We need a housing for the thrust bearings of a 112 kN electric cylinder. The force reverses with each stroke, and a belt adds 7.5 kN sideways.

Measure from the rear face.
- Two taper roller bearings, 60 x 130 x 33.5, back to back. Cups are 22 wide with a 2.5 mm corner at the wide face. The front cone's shoulder on the screw lies at 86; a nut pulls the rear cone up.
- A shaft seal 85 x 130 x 12 starts 8 mm behind the rear face.
- At 0 a plate with a 140 mm recess, 9 deep; at 74 a cover with a 140 mm bore. Both carry an O-ring at the mouth.
- Eight M10 screws pass through on a 158 circle, first at 22.5°. A 6 mm dowel, 79 below the axis, locates each neighbour.

Grease must reach the bearings from the left side, seen from the front. Outside diameter of the cover: 176. Yearly need: 120.

Reversing thrust and coaxial fits decide this part. It is turned from C45, with a 130 mm bore from each end up to a central rib.

The rib is 12 mm wide with a 110 mm bore, and the wide faces of both cups bear on it. The force acts about 6 mm inside the root, so bending there is 6 × 112,000 × 6 / (π × 130 × 12²) = 69 MPa. As it reverses, the roots have R1.5, which clears the cups' 2.5 mm corners.

A spigot 139.92 mm in diameter and 8 long at each end centres plate and cover. The tie screws pass through 11 mm holes, with 8.5 mm of steel between them and the bearing bore. Both faces have a pressed dowel seat.

The seal ends at 4 mm and the rear cup starts at 18.5. The M8 x 1 grease port therefore stands at 12 mm and opens between them through a 5 mm way.

The part in build123d (millimetres):

```python
"""Bearing housing."""

import math
from build123d import *

PLAY = 0.08  # of a pilot, taken off the spigot
PRESS = 0.02  # of a pin in its hole
EDGE, LEAD_IN = 0.5, 1
PITCH = {4: 0.7, 5: 0.8, 6: 1, 8: 1.25, 10: 1.5, 12: 1.75}
CLEAR = {4: 4.5, 5: 5.5, 6: 6.6, 8: 9, 10: 11, 12: 13.5}
DOWEL_D = 6
DOWEL_HOLE_L = 13
DOWEL_SEAT = DOWEL_D - PRESS
BARREL_D = 176
BARREL_BORE = 140
SPIGOT_L = 8
TIE_CIRCLE = 158
TIE_COUNT = 8
BARREL_DOWEL = (0, -TIE_CIRCLE / 2)
SIDE_SPOT, SIDE_FLAT = 22, 86.3  # the grease port's spot face: its diameter, and its distance from the axis
THRUST_BORE, THRUST_D, THRUST_W, THRUST_CUP = THRUST_SIZE = 60, 130, 33.5, 22
THRUST_Y, RIB_W, RIB_BORE = 7, 12, 110  # the cups bear on a rib in the housing
RIB_ROOT_R = 1.5  # the thrust bends the rib to and fro; the cups' corners clear this radius
RIB_Y = THRUST_Y + THRUST_W
CARTRIDGE_L = 74
BEARING_GREASE_Y, GREASE_WAY = 12, 5
NIPPLE_M = 8
NIPPLE_THREAD = 8


def half_section(*corners):
    """The half section of a turned piece. A corner is (diameter, z) or (diameter, z, chamfer)."""
    with BuildSketch(Plane.XZ) as section:
        Polygon(*[(d / 2, z) for d, z, *_ in corners], align=None)
        for d, z, size in [corner for corner in corners if len(corner) == 3]:
            chamfer(vertices().sort_by_distance((d / 2, z, 0))[0], size)
    return section.sketch


def circle_points(d, count, start=0):
    return [polar(d / 2, start + 360 * k / count) for k in range(count)]


def polar(r, angle):
    return r * math.cos(math.radians(angle)), r * math.sin(math.radians(angle))


def on_front(z, points):
    """Places on a face that looks along +z: what is put there points into the face."""
    return [Pos(x, y, z) for x, y in points]


def on_back(z, points):
    return [Pos(x, y, z) * Rot(180, 0, 0) for x, y in points]


def on_side(angle, r, z, across=0):
    """A place on the round side, at that angle from +x and at r from the axis."""
    return Rot(0, 0, angle) * Pos(r, across, z) * Rot(0, 90, 0)


def tap_drill(m, pitch=None):
    return round(m - (pitch or PITCH[m]) + 0.01, 1)


def tap_drill_depth(m, depth, pitch=None):
    return depth + math.ceil(3 * (pitch or PITCH[m]))


def stepped_hole(*steps):
    """A cutter along -z from its face: (diameter, depth) for each step."""
    with BuildPart() as hole:
        for d, depth in steps:
            Cylinder(d / 2, depth, align=(Align.CENTER, Align.CENTER, Align.MAX))
    return hole.part


TIE_POINTS = circle_points(TIE_CIRCLE, TIE_COUNT, 180 / TIE_COUNT)

end, spigot, spot = CARTRIDGE_L + SPIGOT_L, BARREL_BORE - PLAY, BARREL_D / 2 - SIDE_FLAT
with BuildPart() as housing:
    revolve(half_section((THRUST_D, -SPIGOT_L, LEAD_IN), (spigot, -SPIGOT_L, LEAD_IN), (spigot, 0), (BARREL_D, 0, EDGE), (BARREL_D, CARTRIDGE_L, EDGE), (spigot, CARTRIDGE_L),
                         (spigot, end, LEAD_IN), (THRUST_D, end, LEAD_IN), (THRUST_D, RIB_Y + RIB_W), (RIB_BORE, RIB_Y + RIB_W, EDGE), (RIB_BORE, RIB_Y, EDGE), (THRUST_D, RIB_Y)))
    for z in (RIB_Y, RIB_Y + RIB_W):
        fillet(edges().filter_by(GeomType.CIRCLE).sort_by_distance((THRUST_D / 2, 0, z))[0], RIB_ROOT_R)
    with Locations(*TIE_POINTS):
        Hole(CLEAR[10] / 2)
    with Locations(*on_back(0, [BARREL_DOWEL]), *on_front(CARTRIDGE_L, [BARREL_DOWEL])):
        add(stepped_hole((DOWEL_SEAT, DOWEL_HOLE_L)), mode=Mode.SUBTRACT)
    with Locations(on_side(180, BARREL_D / 2, BEARING_GREASE_Y)):  # grease enters behind the bearings and leaves through them into the cover
        add(stepped_hole((SIDE_SPOT, spot), (NIPPLE_M, spot + NIPPLE_THREAD), (tap_drill(NIPPLE_M, 1), spot + tap_drill_depth(NIPPLE_M, NIPPLE_THREAD, 1)),
                         (GREASE_WAY, BARREL_D / 2)), mode=Mode.SUBTRACT)

result = housing.part
```
